A 60 mm square servo motor (50 mm pilot, four M4 on 70 mm) drives a robot's shoulder by belt, and has to be held on the shoulder casting's flat side so that the belt can be tensioned. With the motor axis as datum, it goes through a 64 mm square opening in that side; the metal round the opening is only 8 mm wide behind and 10 mm below, but broad in front and above. The driven pulley lies 60 mm forward and 100 mm up, the belt pulls with up to 300 N, and the yearly need is 300 pieces.

Tensioning means moving the motor along the line between the pulleys. The plate therefore has three slots at 59° to the horizontal, each giving 3 mm of travel, and all parallel to that line.

Behind and below the opening there is no room for a screw and its travel. All three slots sit where the metal is broad: two in front of the motor and one above. Round ears of 8 mm radius carry slots and motor holes, and the outline simply joins them.

Three M4 screws at about 4 kN each hold 3 × 4,000 × 0.15 = 1.8 kN by friction, six times the belt's pull. Bare heads would not keep that force: over a 4.5 mm slot a 7 mm head bears on only about 10 mm², which makes 400 MPa, and 6061-T6 yields at about 275. Each slot screw therefore gets an M4 washer 9 mm across and 0.8 mm thick, which bears on 34 mm² at about 120 MPa. An M4 × 12 screw then has 6.2 mm of thread in the casting. Its head ends 9.8 mm above the casting's face, and the belt's edge runs at 11 mm, so the upper screw still passes under the belt.

It is flat, so it is laser cut from 5 mm 6061-T6. Only the 50 mm pilot hole is bored afterwards, because it centres the motor.

CAD program (FreeCAD, mm):

```python
"""Motor plate of the shoulder's belt drive (J2), lying flat. The motor axis is the origin; x points backward, y up, and z out from the casting."""

import math
import FreeCAD as App
import Part
from FreeCAD import Vector

CLEARANCE = {2.5: 2.9, 3: 3.4, 4: 4.5, 5: 5.5, 6: 6.6, 8: 8.4}

# An AC servo motor
PILOT_D = 50
PCD = 70
SCREW = 4

PLATE_T = 5
SLOT_TRAVEL = 3
J2_PLATE_SCREWS = [(-45, -20), (-6, 41), (-42, 12)]  # each with a washer 9 across, which stays on its ear all along the slot
J2_PLATE = [(-45, -20, 8), (-24, -24, 8), (23, -23, 8), (23, 23, 8), (-6, 41, 8), (-42, 12, 8)]
J2_BELT_ANGLE = -59


def polar(radius, degrees):
    return radius * math.cos(math.radians(degrees)), radius * math.sin(math.radians(degrees))


def bolt_circle(pcd, count):
    start = 180 / count
    return [polar(pcd / 2, start + 360 * k / count) for k in range(count)]


def outline(circles):
    """Arcs and their tangents round the circles (x, y, radius)."""
    pairs = list(zip(circles, circles[1:] + circles[:1]))
    normals = [math.atan2(y1 - y0, x1 - x0) - math.acos((r0 - r1) / math.hypot(x1 - x0, y1 - y0)) for (x0, y0, r0), (x1, y1, r1) in pairs]
    edges = []
    for ((x, y, r), (x1, y1, r1)), a, b in zip(pairs, normals[-1:] + normals, normals):
        sweep = (b - a) % math.tau
        arc = [Vector(x + r * math.cos(t), y + r * math.sin(t), 0) for t in (a, a + sweep / 2, b)]
        end = Vector(x1 + r1 * math.cos(b), y1 + r1 * math.sin(b), 0)
        edges += [Part.Arc(*arc).toShape(), Part.LineSegment(arc[2], end).toShape()]
    return Part.Wire(edges)


def slab(circles):
    return Part.Face(outline(circles)).extrude(Vector(0, 0, PLATE_T))


plate = slab(J2_PLATE)

holes = [Part.makeCylinder(PILOT_D / 2, PLATE_T)]
for x, y in bolt_circle(PCD, 4):
    holes.append(Part.makeCylinder(CLEARANCE[SCREW] / 2, PLATE_T, Vector(x, y, 0)))

dx, dy = polar(SLOT_TRAVEL / 2, J2_BELT_ANGLE)
for x, y in J2_PLATE_SCREWS:
    r = CLEARANCE[SCREW] / 2
    holes.append(slab([(x - dx, y - dy, r), (x + dx, y + dy, r)]))

result = plate.cut(holes)
Part.show(result)
```
